By hand, a customer has to tighten this piece to seal a cable of 5.5 to 6.5 mm into a motor's power plug. It screws on to a neck with M9 × 0.75 thread, 5 mm long from shoulder to end face, with a 6.6 mm bore. On the end face stands a rubber bush, 8.2 mm outside, 6.4 inside and 3.6 long, with a tapered nose toward the cable's free side. Before tightening, the nut should stand 1.3 mm off the shoulder and just touch the bush. The motor's surface lies 9.9 mm below the neck's axis. The plug must reach IP65, and 100,000 motors a year carry one each.

Hand force on a fine thread is plenty for a soft bush, so a plastic nut will do. PA6 is tough enough not to crack when overtightened. It is moulded with a plain bore and tapped afterwards, which avoids an unscrewing core.

The thread runs from 1.2 to 5.3 mm behind the rim. Beyond it the bore stays at 8.25 mm, just over the bush, and then closes in a cone to 6.6 mm. The cone ends 7.3 mm from the rim: 3.7 mm of neck plus the bush's 3.6. Turning the nut home takes away 1.3 mm of that length, and the cone drives the rubber in on the cable.

Outside it is 11.6 mm across, which leaves 1.3 mm over the thread and 4.1 mm to the motor's surface. Thirty-two grooves along the first 5 mm give the fingers a hold. They are 0.35 mm deep, so the wall beneath them is thinner: 0.9 mm over the thread and 0.7 mm round the plain mouth. They draw out of the mould lengthwise, with 1° of draft, and the nut tapers down toward the cable.

The part in CadQuery (millimetres):

```python
"""Power gland nut."""

from math import radians, tan
import cadquery as cq

MOULD_DRAFT = 1
LEAD_IN = 0.3
POWER_NUT_D, POWER_NUT_GRIP, POWER_NUT_L, POWER_NUT_TIP, RIBS, RIB_L, RIB_GROOVE_R = 11.6, 6.2, 9.4, 8.2, 32, 5, 0.35
GLAND_THREAD = 9
GLAND_L = 5
GLAND_BORE = 6.6
NUT_TRAVEL, RUN_OUT, NUT_TAP, NUT_CORE_D, NUT_CORE_L = 1.3, 1.2, 5.3, 8.25, 6.5  # the nuts stand loose; their travel closes the bush
BUSH_L = 3.6
NUT_SEAT = GLAND_L - NUT_TRAVEL + BUSH_L


def lean(depth, draft=MOULD_DRAFT):
    """How far a drafted wall moves in over that depth."""
    return depth * tan(radians(draft))


def half_section(*points):
    """The section of a round piece, from (radius, z) points."""
    return cq.Workplane("XZ").polyline(points).close()


def nut_section(*outside):
    """Z runs from the nut's rim toward the cable; the cone inside presses the bush."""
    mouth, major, core, length = GLAND_THREAD / 2 + 0.15, GLAND_THREAD / 2, NUT_CORE_D / 2, outside[-1][1]
    return half_section((mouth + LEAD_IN, 0), *outside, (GLAND_BORE / 2 + 0.1, length), (GLAND_BORE / 2, NUT_SEAT), (core, NUT_CORE_L), (core, NUT_TAP),
                        (major, NUT_TAP), (major, RUN_OUT), (mouth, RUN_OUT), (mouth, LEAD_IN))


def grip_grooves(r, count, radius, length):
    """Grooves round a nut, from its rim up to its widest place."""
    groove = (
        cq.Workplane("XY")
        .circle(radius)
        .extrude(-(length + 1))
        .rotate((0, 0, 0), (0, 1, 0), MOULD_DRAFT)
        .translate((0, 0, length))
        .val()
    )
    return cq.Workplane("XY").polarArray(r, 180 / count, 360, count).eachpoint(lambda loc: groove.moved(loc))


r = POWER_NUT_D / 2
nut = nut_section(
    (r - lean(RIB_L), 0), (r, RIB_L + 0.1), (r - 0.05, POWER_NUT_GRIP), (POWER_NUT_TIP / 2 + 0.15, POWER_NUT_L - 0.3), (POWER_NUT_TIP / 2 - 0.2, POWER_NUT_L)
).revolve(360, (0, 0, 0), (0, 1, 0))
nut = nut.cut(grip_grooves(r, RIBS, RIB_GROOVE_R, RIB_L))

result = nut
```
